At the front of a welding torch's neck, the outer steel tube is dead and the tip holder just ahead of it carries the welding voltage. Something must keep them apart, even with spatter about. Measured forward from the tube's end, the tube is 15 mm outside; an insulating sleeve, 13 mm outside, goes on to 4 mm; the tip holder, 15 mm across, starts at 4.3 mm and is screwed on last. The gas nozzle's own bush needs a shoulder to stop against, wider than the tip holder. The place gets hot, though the air-cooled tip takes most of the heat. Each torch has one, so 400 are needed a year.

PTFE suits the heat, insulates well, and spatter hardly sticks to it. It is turned from rod, as a ring this small needs no tool.

The ring is 8 mm long and has two bores. The rear half, 15.04 mm, goes 4 mm over the steel tube. The front half, 13.1 mm, fits round the sleeve and fills the gap in front of the tube's end. So there are 4 mm of solid PTFE between dead and live metal, and spatter on the outside would have to bridge the full 8 mm.

The step between the bores rests on the tube's end, and the tip holder shuts the ring in with 0.3 mm to spare. It needs no fastening, and the tip holder puts no clamping load on the soft PTFE. The nozzle's bush does press it against the tube's end, so the nozzle is screwed up by hand only, as PTFE creeps under load. At 17.5 mm across it stands 1.25 mm proud of the tip holder all round, which makes the shoulder for the nozzle.

The part in build123d (millimetres):

```python
"""Nozzle insulator. Shut in between the dead steel tube and the live tip holder; the gas nozzle's insulating bush stops against it.
Z = 0 is the ring's rear face, 4 behind the tube's end; +Z points forward, to the tip holder."""

from build123d import *

FIT = 0.04  # play of the rear bore on the steel tube, added to the bore
NECK_D = 15
SLEEVE_D = 13
RING_D = 17.5
RING_H = 8


def steps(z, *lands):
    """Corners (diameter, z) of a stepped outline that starts at z; each land is (diameter, z of its end)."""
    starts = [z, *(end for _, end in lands)]
    return [p for start, (d, end) in zip(starts, lands) for p in ((d, start), (d, end))]


def profile(outside, inside=None, edge=0.4):
    """Half section of a round piece in the XZ plane, from corners (diameter, z); square outer corners are chamfered."""
    inside = inside or [(0, outside[0][1]), (0, outside[-1][1])]
    ring = [Vector(d / 2, 0, z) for d, z in [*outside, *inside[::-1]]]
    points = []
    for before, p, after in zip(ring[-1:] + ring, ring, ring[1:] + ring[:1]):
        a, b = p - before, after - p
        c = min(edge, 0.4 * a.length, 0.4 * b.length)
        square = a.normalized().cross(b.normalized()).Y < -0.99
        points += [p - a.normalized() * c, p + b.normalized() * c] if square and c > 0.1 and p.X > 0 else [p]
    return Face(Wire.make_polygon(points))


with BuildPart() as ring:
    revolve(profile(steps(0, (RING_D, RING_H)), steps(0, (NECK_D + FIT, RING_H / 2), (SLEEVE_D + 0.1, RING_H)), edge=0.2))

result = ring.part
```
